- White face on the black end frame of a delivery robot; it also closes the frame's large window, 300 × 170 mm.
- Datum: the window's centre. x across, y up, in the plane of the frame.
- The frame is ASA. Its flat field reaches x ±209 and from y −208 to 131; a dark sensor band lies on it from y −140 down to −171.
- Two lamps with 22 mm stems and 41 mm heads, at x ±167, y 92.5. One camera with a 16 mm stem and a 22 mm head, at x 0, y 104.5. Their nuts clamp panel and frame together.
- Sun, rain, frost and the odd push by hand.
- 200 a year, for both ends.

A separate white panel gives two colours without paint or masking. It is flat, so it is laser-cut from 2 mm sheet, holes included, with no tool to pay for.

ASA stands up to sun and, being the frame's own material, grows with it in heat; the bond between them isn't sheared by every warm day.

At 390 × 239 mm it overlaps the window by 45 mm at the sides and 34.5 mm above and below. That is the bonding area, and it gives the lamps and camera solid frame behind them. The lamps' heads end 7.5 mm inside the side edges and 6.5 mm below the top. Holes of 22.3 and 16.3 mm give the stems 0.3 mm of play. The corners are rounded to 12 mm.

The model, in CadQuery:

```python
"""Face panel. The origin is the frame's centre, 38.5 mm below the window's centre; the back lies on z = 0."""

import cadquery as cq

PANEL_HOLE_D = 22.3
PANEL, PANEL_Y, PANEL_R, PANEL_T = (390, 239), 38.5, 12, 2
LAMPS = [(-167, 131), (167, 131)]
FACE_CAMERA = (0, 143)
CAMERA_HOLE_D = 16.3
FRAME_HOLES = [(LAMPS, PANEL_HOLE_D), ([FACE_CAMERA], CAMERA_HOLE_D)]

panel = (
    cq.Workplane("XY")
    .center(0, PANEL_Y)
    .rect(*PANEL)
    .extrude(PANEL_T)
    .edges("|Z")
    .fillet(PANEL_R)
)
for points, d in FRAME_HOLES:
    panel = panel.cut(cq.Workplane("XY").pushPoints(points).circle(d / 2).extrude(PANEL_T))

result = panel
```
